This pin joins a swinging levelling rod to a cast boss on a robot arm, overhung from one side. Distances run from the middle of the rod. Two taper roller bearings, 30 mm in bore, lie between -19 and 19 mm; a 35 mm lip seal follows from 22 to 29. The boss is bored 35 mm from 31 to 81 mm and has four M5 threads on a 48 mm circle in its far face. At -19 mm a washer with an M10 screw clamps the bearings over a 1 mm shim. The rod pulls and pushes with up to 5 kN. Bearings and rod are already in place when the pin goes in by hand, from the boss side. Make 400 a year.

Because the pin goes in last and by hand, its diameters grow toward the head. The journal is ground to 29.98 mm and slides through both inner rings. The next 62 mm are 34.96 mm thick, for the seal and the boss. The step between them, at 19 mm, is the shoulder against which the washer clamps the rings, so they do not creep in spite of the sliding fit.

The journal ends at -18 mm, 1 mm short of the ring, which leaves the shim its place. An M10 thread, 20 mm deep, takes the washer's screw. A 62 mm head, 6 mm thick, lies on the boss with four screws and keeps the pin from turning.

At the boss's mouth 5,000 N × 31 mm bends a 35 mm section: 37 MPa. I turn it from 42CrMo4, harden and temper it, and grind the seats for bearings and seal.

The part in FreeCAD (millimetres):

```python
"""Short rod pin."""

import math
import FreeCAD as App
import Part
from FreeCAD import Vector


def polar(radius, angle, centre=(0, 0)):
    return (centre[0] + radius * math.cos(math.radians(angle)), centre[1] + radius * math.sin(math.radians(angle)))


def ring(circle, count, start=0, centre=(0, 0)):
    return [polar(circle / 2, start + 360 * k / count, centre) for k in range(count)]


PITCH = {10: 1.5}
LEAD_IN = 0.8
SLIP = 0.04  # off the 35 mm length, which slides into the boss
SHIM = 1
FORK_FIT = 0.02  # g6 off the journal, which slides through the bearings' inner rings without a press
ROD_BEARING_BORE = 30
ROD_BEARING_COLLAR = 35
SEAL_ROOM = 10  # from an eye's face to the back of its bearing
ROD_EYE = 29
ROD_GAP = 2
SHORT_BOSS = 50
ROD_PIN_CIRCLE = 48
CAP_T = 6
ROD_BACK = ROD_EYE - SEAL_ROOM
FRONT_ROD_JOURNAL = ROD_BEARING_BORE - FORK_FIT


def tap_drill(d, depth):
    """Diameter and depth of the hole under a thread."""
    pitch = PITCH[d]
    return round(d - pitch + 0.01, 1), depth + 3 * pitch


def lathe_profile(foot, head):
    """The half section as (radius, z), anticlockwise, with its square outer corners chamfered."""
    journal = FRONT_ROD_JOURNAL / 2
    collar = (ROD_BEARING_COLLAR - SLIP) / 2
    cap = 62 / 2
    top = head + CAP_T
    return [
        (0, foot),
        (journal - LEAD_IN, foot),
        (journal, foot + LEAD_IN),
        (journal, ROD_BACK),
        (collar - LEAD_IN, ROD_BACK),
        (collar, ROD_BACK + LEAD_IN),
        (collar, head),
        (cap - LEAD_IN, head),
        (cap, head + LEAD_IN),
        (cap, top - LEAD_IN),
        (cap - LEAD_IN, top),
        (0, top),
    ]


foot = SHIM - ROD_BACK
head = ROD_EYE + ROD_GAP + SHORT_BOSS

points = [Vector(r, 0, z) for r, z in lathe_profile(foot, head)]
profile = Part.Face(Part.makePolygon(points + points[:1]))
part = profile.revolve(Vector(0, 0, 0), Vector(0, 0, 1), 360)

# screw holes through the cap
holes = [Part.makeCylinder(5.5 / 2, CAP_T + 2, Vector(x, y, head - 1)) for x, y in ring(ROD_PIN_CIRCLE, 4, 45)]
part = part.cut(holes)

# M10 thread in the journal's end
core, deep = tap_drill(10, 20)
thread = Part.makeCylinder(10 / 2, 20, Vector(0, 0, foot))
drill = Part.makeCylinder(core / 2, deep, Vector(0, 0, foot))
part = part.cut(thread.fuse(drill))

result = part.removeSplitter()
Part.show(result)
```
